- Carries every unit of a bench air dispenser, 1.75 kg complete; 220 V inside, so earthed. 4,000 a year.
- Datum: x mid-width, y front face, z bench. Underside z 6.
- Front (x,z): rocker cutouts 11.1×28.1 (-88,32), (-66,32); M7 potentiometer (-43,32), lug 1.2×2.8 at x -35.2, 300° scale wanted; M30 regulator (0,30.5), 0.3 Nm; M10 neck (35,42.5); M12 outlet (35,19); 40 mm gauge (76,31.5).
- Rear, face y 145 (x,z): M12 fuse holder (-90,32); inlet cutout 27.6×20.1 (-58,28); switch opening 14×9 (10,20); M7 socket (34,26); M12 fittings (16,37.5), (90,37.5); M3 cover screws (±75,50.5).
- M10 neck and fuse holder: flats 0.8 deep, towards +x.
- Floor (x,y): M4 (-100,76), (-38,76), earth (-38,112); M3 valve (58,134), (94,134); M3 board (10±33,110±27).
- End plates at x ±112; 2.9 mm screws at x ±106: floor y 17, rear z 22, 42.
- Cover: 1 mm, top z 58, starts y 23.3.
- Cover ledge, under the cover's front edge: 1 mm steel, 202 wide, laps the top strip's underside (z 57) from y 11 to 23; six spot welds.

Every unit mounts on front, floor or rear, so one strip of 1 mm DC01 steel makes all three and keeps them on one earth. It is laser-cut and folded three times at an inner radius of 1 mm; the cover ledge is spot-welded under its top strip, and only then are the two powder coated together.

A 23 mm strip folded back at the top stiffens the front panel and leaves 0.3 mm to the cover. The rear wall stops at z 56, 1 mm below the cover's underside, so the cover slides over it.

Round holes for controls and fittings are 0.5 mm over the thread or case they take. The two D-holes get only 0.3 mm, so their flats stop the throttle and fuse holder from turning. A slot beside the potentiometer takes its lug.

The gauge hole is 40.5 mm and comes nearest to a fold, with 3.25 mm of flat sheet left. Floor holes are 4 mm for press-in studs and 4.2 mm for standoffs. The time scale is engraved 0.3 mm deep, with 11 ticks over 300°.

The part in CadQuery (millimetres):

```python
"""Chassis."""

import math

import cadquery as cq

SHEET, BEND_R = 1, 1
CASE_W, CASE_D, CASE_H, FOOT_H = 224, 146, 52, 6
FLOOR, MID, TOP = FOOT_H + SHEET, FOOT_H + CASE_H / 2, FOOT_H + CASE_H
REAR, REAR_TOP = CASE_D - SHEET, TOP - SHEET - BEND_R
STRIP = 23
COVER_SCREWS = [(-75, 50.5), (75, 50.5)]
LUG_IN = 6
FLOOR_SCREW_Y, REAR_SCREW_PITCH = 17, 20
M3_CLEAR = 3.4
CLINCH_HOLE = 4.2
STUD_HOLE = 4
POWER_AT, MODE_AT, TIME_AT = [(x, MID) for x in (-88, -66, -43)]
REGULATOR_AT, VACUUM_AT, OUTLET_AT, GAUGE_AT = (0, 30.5), (35, 42.5), (35, 19), (76, 31.5)
ROCKER_CUT = (11.1, 28.1)
POT_BUSH, REGULATOR_NECK, GAUGE_D, BULKHEAD_D, PANEL_PLAY = 7, 30, 40, 12, 0.5
CLOSE_PLAY = 0.3
KEY_FLAT = 0.8
POT_LUG, POT_LUG_SIZE = 7.8, (1.2, 2.8)
SCALE_R, TICK_L, TICK_W, TICKS, SCALE_SWEEP, ENGRAVED = 10.5, 1.5, 0.3, 11, 300, 0.3
FUSE_AT, MAINS_AT, RANGE_AT, SOCKET_AT = (-90, MID), (-58, 28), (10, 20), (34, 26)
EXHAUST_AT, AIR_AT = [(x, 37.5) for x in (16, 90)]
MAINS_CUT, RANGE_CUT, FUSE_D, SOCKET_D = (27.6, 20.1), (14, 9), 12, 7
TRANSFORMER_AT, TRANSFORMER_HOLES, EARTH_AT = (-69, 76), 62, (-38, 112)
VALVE_AT = (76, 129)
VALVE_HOLES = 36
BOARD_AT = (10, 110)
BOARD_HOLES = (66, 54)
NECK_D = 10


def folded_sheet():
    """The sheet across X, bent up at the front and rear and back over the top."""
    outer = BEND_R + SHEET
    return (
        cq.Workplane("YZ")
        .moveTo(STRIP, TOP)
        .lineTo(outer, TOP)
        .tangentArcPoint((0, TOP - outer), relative=False)
        .lineTo(0, FOOT_H + outer)
        .tangentArcPoint((outer, FOOT_H), relative=False)
        .lineTo(REAR - outer, FOOT_H)
        .tangentArcPoint((REAR, FOOT_H + outer), relative=False)
        .lineTo(REAR, REAR_TOP)
        .lineTo(REAR - SHEET, REAR_TOP)
        .lineTo(REAR - SHEET, FLOOR + BEND_R)
        .tangentArcPoint((REAR - outer, FLOOR), relative=False)
        .lineTo(outer, FLOOR)
        .tangentArcPoint((SHEET, FLOOR + BEND_R), relative=False)
        .lineTo(SHEET, TOP - outer)
        .tangentArcPoint((outer, TOP - SHEET), relative=False)
        .lineTo(STRIP, TOP - SHEET)
        .close()
        .extrude(CASE_W / 2, both=True)
    )


def panel(y, at):
    """Workplane on an upright panel, centred at (x, z)."""
    return cq.Workplane("XZ", origin=(at[0], y, at[1]))


END_SCREW_X = [side * (CASE_W / 2 - LUG_IN) for side in (-1, 1)]
FLOOR_SCREWS = [(x, FLOOR_SCREW_Y) for x in END_SCREW_X]
REAR_SCREWS = [(x, MID + side * REAR_SCREW_PITCH / 2) for x in END_SCREW_X for side in (-1, 1)]
VALVE_SCREWS = [(VALVE_AT[0] + side * VALVE_HOLES / 2, VALVE_AT[1] + 5) for side in (-1, 1)]
STUDS = [(TRANSFORMER_AT[0] + side * TRANSFORMER_HOLES / 2, TRANSFORMER_AT[1]) for side in (-1, 1)] + [EARTH_AT]
STANDOFFS = [(BOARD_AT[0] + i * BOARD_HOLES[0] / 2, BOARD_AT[1] + j * BOARD_HOLES[1] / 2) for i in (-1, 1) for j in (-1, 1)]
FRONT_HOLES = [(at, d + PANEL_PLAY) for at, d in [(TIME_AT, POT_BUSH), (REGULATOR_AT, REGULATOR_NECK), (OUTLET_AT, BULKHEAD_D), (GAUGE_AT, GAUGE_D)]]
REAR_HOLES = [(at, d + PANEL_PLAY) for at, d in [(SOCKET_AT, SOCKET_D), (EXHAUST_AT, BULKHEAD_D), (AIR_AT, BULKHEAD_D)]]
REAR_HOLES += [(at, M3_CLEAR) for at in REAR_SCREWS] + [(at, CLINCH_HOLE) for at in COVER_SCREWS]
FLOOR_HOLES = [(FLOOR_SCREWS + VALVE_SCREWS, M3_CLEAR), (STUDS, STUD_HOLE), (STANDOFFS, CLINCH_HOLE)]
FRONT_D_HOLE, REAR_D_HOLE = (VACUUM_AT, NECK_D + CLOSE_PLAY), (FUSE_AT, FUSE_D + CLOSE_PLAY)  # flat on the right
FRONT_WINDOWS = [(POWER_AT, ROCKER_CUT), (MODE_AT, ROCKER_CUT), ((TIME_AT[0] + POT_LUG, MID), [side + CLOSE_PLAY for side in POT_LUG_SIZE])]
REAR_WINDOWS = [(MAINS_AT, MAINS_CUT), (RANGE_AT, RANGE_CUT)]

chassis = folded_sheet()
for y, holes, windows, (d_at, d_size) in (
    (0, FRONT_HOLES, FRONT_WINDOWS, FRONT_D_HOLE),
    (REAR - SHEET, REAR_HOLES, REAR_WINDOWS, REAR_D_HOLE),
):
    for at, d in holes:
        chassis = chassis.cut(panel(y, at).circle(d / 2).extrude(-SHEET))
    for at, size in windows:
        chassis = chassis.cut(panel(y, at).rect(*size).extrude(-SHEET))
    keyed = panel(y, d_at).circle(d_size / 2).extrude(-SHEET)
    keyed = keyed.intersect(panel(y, d_at).center(-KEY_FLAT, 0).rect(d_size, d_size).extrude(-SHEET))
    chassis = chassis.cut(keyed)
for places, d in FLOOR_HOLES:
    chassis = chassis.cut(cq.Workplane("XY", origin=(0, 0, FOOT_H)).pushPoints(places).circle(d / 2).extrude(SHEET))

# time scale
end_x, end_z = math.sin(math.radians(SCALE_SWEEP / 2)), math.cos(math.radians(SCALE_SWEEP / 2))
r_in, r_out = SCALE_R - TICK_W / 2, SCALE_R + TICK_W / 2
arc = (
    panel(0, TIME_AT)
    .moveTo(r_out * end_x, r_out * end_z)
    .threePointArc((0, r_out), (-r_out * end_x, r_out * end_z))
    .lineTo(-r_in * end_x, r_in * end_z)
    .threePointArc((0, r_in), (r_in * end_x, r_in * end_z))
    .close()
    .extrude(-ENGRAVED)
)
ticks = (
    panel(0, TIME_AT)
    .polarArray(SCALE_R + TICK_L / 2, 90 - SCALE_SWEEP / 2, SCALE_SWEEP, TICKS)
    .rect(TICK_L, TICK_W)
    .extrude(-ENGRAVED)
)
chassis = chassis.cut(arc.union(ticks))

result = chassis
```
